Robot trays meet door frames with their corners first. Each tray is 4 mm aluminium sheet with a lip folded up along each of its four sides, but the lips stop short of the corners. There the bare sheet edge is a quarter circle of 57 mm radius. The outer faces of the lips lie 66 mm from the same centre.

Cover that edge so that the corner is soft, hits before the lips do, and cannot cut a hand. A mat on the tray starts 50.5 mm from the centre, and the lips begin where the quarter circle ends. Workshop oil is likely. Two trays a robot make 12,000 corners a year.

Oil points to nitrile rubber, and at 12,000 a year one compression mould is soon paid for.

The section is a channel that slips over the sheet's edge and is bonded. Its slot is 4 mm high, like the sheet. The legs are 3 mm thick and reach 6 mm in, to a radius of 51 mm, just short of the mat. Outside the edge there is 10 mm of solid rubber, out to 67 mm. That is 1 mm beyond the lips, so the rubber takes the knock.

The outer edges have a 3 mm radius for hands. The channel turns through 89 degrees instead of 90, which leaves a small gap to the lip at each end. The slot is an undercut, but rubber peels off its core.

The model, in FreeCAD:

```python
"""Corner guard."""

import math

import FreeCAD as App
import Part
from FreeCAD import Vector

TRAY_R = 66
TRAY_T = 4
LIP_BEND = 5
GUARD_W, GUARD_T = 15, 10


def rounded_outline(corners):
    """A face in the XZ plane within square corners (x, z, radius)."""
    points = [Vector(x, 0, z) for x, z, r in corners]
    edges = []
    last = points[-1]  # the last corner is sharp
    for i, (x, z, r) in enumerate(corners):
        p = points[i]
        to_prev = (points[i - 1] - p).normalize()
        to_next = (points[(i + 1) % len(points)] - p).normalize()
        start, end = p + to_prev * r, p + to_next * r
        edges.append(Part.LineSegment(last, start).toShape())
        if r:
            middle = p + (to_prev + to_next) * (r * (1 - math.sqrt(0.5)))
            edges.append(Part.Arc(start, middle, end).toShape())
        last = end
    return Part.Face(Part.Wire(edges))


TRAY_FLAT_R = TRAY_R - LIP_BEND - TRAY_T


def make_corner_guard():
    """A rubber channel over a corner of the tray, about the corner's centre; its middle lies on +X."""
    inner, low, high = TRAY_R - GUARD_W, (TRAY_T - GUARD_T) / 2, (TRAY_T + GUARD_T) / 2
    profile = rounded_outline([(inner, low, 1), (TRAY_R + 1, low, 3), (TRAY_R + 1, high, 3), (inner, high, 1), (inner, TRAY_T, 0), (TRAY_FLAT_R, TRAY_T, 0), (TRAY_FLAT_R, 0, 0), (inner, 0, 0)])
    profile.rotate(Vector(0, 0, 0), Vector(0, 0, 1), -44.5)
    return profile.revolve(Vector(0, 0, 0), Vector(0, 0, 1), 89)


result = make_corner_guard()
Part.show(result)
```
